The joint between a drone's leg and its skid. Take the skid's axis as datum.

The skid is a level 16 mm tube that runs straight through. The leg, a 20 mm tube, leans 21 degrees across the skid, and its end stands 16 mm from the datum along its own axis. It has 3.4 mm cross holes 12 mm above that end, in the plane of the lean. Flat ground is 18 mm below the datum, and the skid's padding gives by up to 5 mm; the part should not touch.

A nose-first landing pushes 480 N up through the front joint and pulls the rear one down with 240 N. Mud and spray liquid. Either tube may need replacing in the yard. 1600 a year.

Both tubes must be gripped and still come out, so one slit serves both bores. The tee is turned from 23 mm 6061 bar with a ball end about the skid's axis. At any lean the ball reaches 11.5 mm down, 6.5 mm above the ground, and still clears it when the padding gives 5 mm.

The skid's bore is 16.05 mm, the leg's 20.15 mm and 22 mm deep. A 1 mm slit runs from the skid up to the top. An M3 screw in the 8 mm of metal between the bores pinches the skid. The halves swing about the web under the skid, so the slit closes nearly five times as far at the leg's mouth as at the skid. With both tubes at nominal size the leg is met first, while the skid still has 0.02 mm of its 0.05 mm play. Springing the 1.4 mm walls round the leg takes up the rest with about 1100 N of the 1800 N that the screw gives at 1.1 N m, so the skid is gripped.

Drawn tube can run 0.1 mm over: such a skid would be 0.05 mm too big for its bore, and such a leg would take about 2300 N before the skid is gripped. The designers of the skid and the leg are therefore asked to have their tubes centreless ground and gauged, the skid to 16.00 to 16.03 mm and the leg to 20.00 to 20.02 mm, measured over any anodising. With the skid at its lower limit, a leg at its upper one takes about 1350 N and leaves 450 N to grip the skid; at 20.05 mm it would leave only about 100 N. A skid of 16.03 mm is met before a leg of 20.00 mm, which then has 0.05 mm of play left at its mouth; the leg's own screw crosses the slit and draws that up. Spare tubes must be ground alike; the yard then needs no gauge.

The rear leg's 240 N pull does not rely on friction: a 3.4 mm hole, 28 mm above the datum, takes a screw through the tee and the leg.

The model, in build123d:

```python
"""Skid tee. Slit from the skid upward, so that its two screws pinch skid and leg. The ball foot, about the origin on the skid's axis, stays clear of the ground. z runs up the leg, 21 degrees off upright, and y along the skid."""

from build123d import *

SEAT_PLAY = 0.15  # of a clamp's bore before it is drawn shut; drawn tube runs up to 0.1 over
SKID_PLAY = 0.05  # less, since the slit closes far less at the skid than at the leg's mouth
M3_CLEAR = 3.4
LEAD_IN = 0.4
SKID_D = 16  # the tube must be ground to 16.00 to 16.03
LEG_D = 20  # the tube must be ground to 20.00 to 20.02, since a thicker one props the slit open
TEE_D, TEE_TOP, TEE_FLOOR = 23, 38, 16
TEE_CROSS_Z, TEE_PINCH_Z, TEE_SEAT_X = 28, 12, 8.5
SLIT = 1
SPOT_D = 6.2


def turned(*outline):
    """A solid of revolution about z, from (radius, z) corners."""
    with BuildPart() as part:
        with BuildSketch(Plane.XZ):
            with BuildLine():
                Polyline(*outline, close=True)
            make_face()
        revolve(axis=Axis.Z)
    return part.part


def seat(d, depth):
    """A flat-bottomed bore from z = 0 downward, with its lead-in."""
    return turned((0, 0), (d / 2 + LEAD_IN, 0), (d / 2, -LEAD_IN), (d / 2, -depth), (0, -depth))


def pinch_hole(half):
    """Along z through a lug: spot face, clearance above the slit, M3 below it."""
    return turned((0, half + 10), (SPOT_D / 2, half + 10), (SPOT_D / 2, half), (M3_CLEAR / 2, half), (M3_CLEAR / 2, 0), (1.5, 0), (1.5, -half - 10), (0, -half - 10))


r = TEE_D / 2
with BuildPart() as tee:
    with BuildSketch(Plane.XZ):
        with BuildLine():
            Polyline((r, 0), (r, TEE_TOP - LEAD_IN), (r - LEAD_IN, TEE_TOP), (0, TEE_TOP), (0, -r))
            RadiusArc((r, 0), (0, -r), r)
        make_face()
    revolve(axis=Axis.Z)
    with Locations((0, 0, TEE_TOP)):
        add(seat(LEG_D + SEAT_PLAY, TEE_TOP - TEE_FLOOR), mode=Mode.SUBTRACT)
    with BuildSketch(Plane.XZ):
        Circle((SKID_D + SKID_PLAY) / 2)
        Rectangle(SLIT, TEE_TOP, align=(Align.CENTER, Align.MIN))
    extrude(amount=TEE_D, both=True, mode=Mode.SUBTRACT)
    with Locations(Plane.YZ.location * Pos(0, TEE_PINCH_Z)):
        add(pinch_hole(TEE_SEAT_X), mode=Mode.SUBTRACT)
    with Locations(Plane.YZ.location * Pos(0, TEE_CROSS_Z)):
        Hole(M3_CLEAR / 2)

result = tee.part
```
